- Sits at the end of a sprung overload clutch. It holds the spring, and turns a sensor spindle with the crank, without play.
- Datum: the spindle's axis; z = 0 is the plane on which the spring ends.
- Spring, below z = 0: 15.6 outside, 12.8 inside, 60 N.
- A retaining clip 6 across takes that force at z = 2.
- Spindle: 3 mm steel, with two flats 2.4 apart that face ±y, from z = -3.3 up past the clip.
- The crank's peg, 4 mm round and of acetal, stands at x = -10.5, y = 0 and reaches up to z = 2.5. It slides 1.2 mm along its axis when the clutch slips.
- Under the washer is a sleeve that ends at z = -0.2. Its recess is about 6.9 across at z = -3 and 8.3 deep.
- Torque: the sensor's friction and, while the clutch slips, that of the spindle's steel collar, which bears the 60 N against a standing acetal gear at a mean radius of 2.05: 60 N x 0.2 x 2.05 mm, about 25 N mm.
- 120,000 a year, three in each product.

Play here would show as an error in the measured angle, so both joints grip. Acetal suits that: it springs back. The peg is acetal too, a pair that wears when it runs dry for long, but it slides only 1.2 mm and only when the clutch slips, so it needs no grease. It is moulded in one piece.

The plate is 2 mm thick, the distance from spring to clip. Its round part has a radius of 8.5, which covers the spring. A tail reaches to x = -14 and carries a fork for the peg.

The fork's slot is 3.96 wide and pinches the 4 mm peg. It runs inward to within 0.6 mm of the hub, so the two prongs are long enough to give by those few hundredths.

A 2 mm plate alone is a short grip on the spindle. A hub 6.4 across therefore reaches 2.8 down into the sleeve's recess and makes it 4.8 mm. The bore is 2.96 round and 2.37 across its flats, a light press, with a chamfer at the lower end to start it. The 25 N mm of a slipping clutch press on the flats with about 10 MPa, which acetal bears easily.

The part in FreeCAD (millimetres):

```python
"""Clutch washer."""

import math
import FreeCAD as App
import Part
from FreeCAD import Vector

DRAFT = 1  # on walls
PRESS, PRESS_STRAIN = 0.04, 0.013  # most interference of smooth steel in plastic, and as a share of the diameter
LEAD_IN = 0.3
NECK_PIN = 3
CLUTCH_TURN = 90  # from an output's flats to the crank on its clutch
SENSE_PEG, SENSE_PEG_D, SENSE_THICK = (-10.5, 0), 4, 2
WASHER = ((0, 0, 8.5), (-9, 0, 5))  # x, y, radius from its middle to its fork
WASHER_HUB, WASHER_FLATS = (6.4, 2.8), 2.4  # diameter and length; across the spindle's two upper flats


def tight(d):
    """The width of a hole or slot that grips a pin of this size."""
    return round(d - min(PRESS, PRESS_STRAIN * d), 2)


def stride(centre, radius, angle):
    """The point at this distance and angle from the centre."""
    return Vector(centre[0] + radius * math.cos(math.radians(angle)), centre[1] + radius * math.sin(math.radians(angle)), 0)


def arc(a, b, c):
    return Part.Arc(a, b, c).toShape()


def line(a, b):
    return Part.LineSegment(a, b).toShape()


def arm(a, b):
    """A lever's outline: two circles (x, y, radius) joined by their tangents, the second towards -x."""
    spread = math.degrees(math.acos((a[2] - b[2]) / math.dist(a[:2], b[:2])))
    a1, a2, a3 = [stride(a, a[2], angle) for angle in (spread - 180, 0, 180 - spread)]
    b1, b2, b3 = [stride(b, b[2], angle) for angle in (180 - spread, 180, 180 + spread)]
    return [arc(a1, a2, a3), line(a3, b1), arc(b1, b2, b3), line(b3, a1)]


def prism(edges, start, end):
    """The outline drawn from one height to the other."""
    face = Part.Face(Part.Wire(edges))
    face.translate(Vector(0, 0, start))
    return face.extrude(Vector(0, 0, end - start))


def make_clutch_washer():
    """Seats the clutch's spring, and carries the crank's angle to the spindle."""
    (hub_d, hub_l), r = WASHER_HUB, tight(SENSE_PEG_D) / 2
    plate = prism(arm(*WASHER), 0, SENSE_THICK)
    hub = Part.makeCone(hub_d / 2, hub_d / 2 - hub_l * math.tan(math.radians(DRAFT)), hub_l, Vector(0, 0, 0), Vector(0, 0, -1))
    washer = plate.fuse(hub)

    # fork, open at the lever's end
    x, end = -hub_d / 2 - 0.6 - r, 2 * SENSE_PEG[0]
    sides = Part.makePolygon([Vector(x, r, 0), Vector(end, r, 0), Vector(end, -r, 0), Vector(x, -r, 0)])
    fork = prism([arc(Vector(x, -r, 0), Vector(x + r, 0, 0), Vector(x, r, 0)), *sides.Edges], 0, SENSE_THICK)

    # bore with two flats
    bore_r, flat = tight(NECK_PIN) / 2, tight(WASHER_FLATS) / 2
    y = math.sqrt(bore_r ** 2 - flat ** 2)
    bore = prism([
        line(Vector(flat, -y, 0), Vector(flat, y, 0)),
        arc(Vector(flat, y, 0), Vector(0, bore_r, 0), Vector(-flat, y, 0)),
        line(Vector(-flat, y, 0), Vector(-flat, -y, 0)),
        arc(Vector(-flat, -y, 0), Vector(0, -bore_r, 0), Vector(flat, -y, 0)),
    ], -hub_l, SENSE_THICK)
    bore.rotate(Vector(0, 0, 0), Vector(0, 0, 1), CLUTCH_TURN)

    mouth_r = (NECK_PIN + LEAD_IN) / 2
    lead_in = Part.makeCone(mouth_r, mouth_r - 2 * LEAD_IN, 2 * LEAD_IN, Vector(0, 0, -hub_l))
    return washer.cut(fork).cut(bore).cut(lead_in).removeSplitter()


result = make_clutch_washer()
Part.show(result)
```
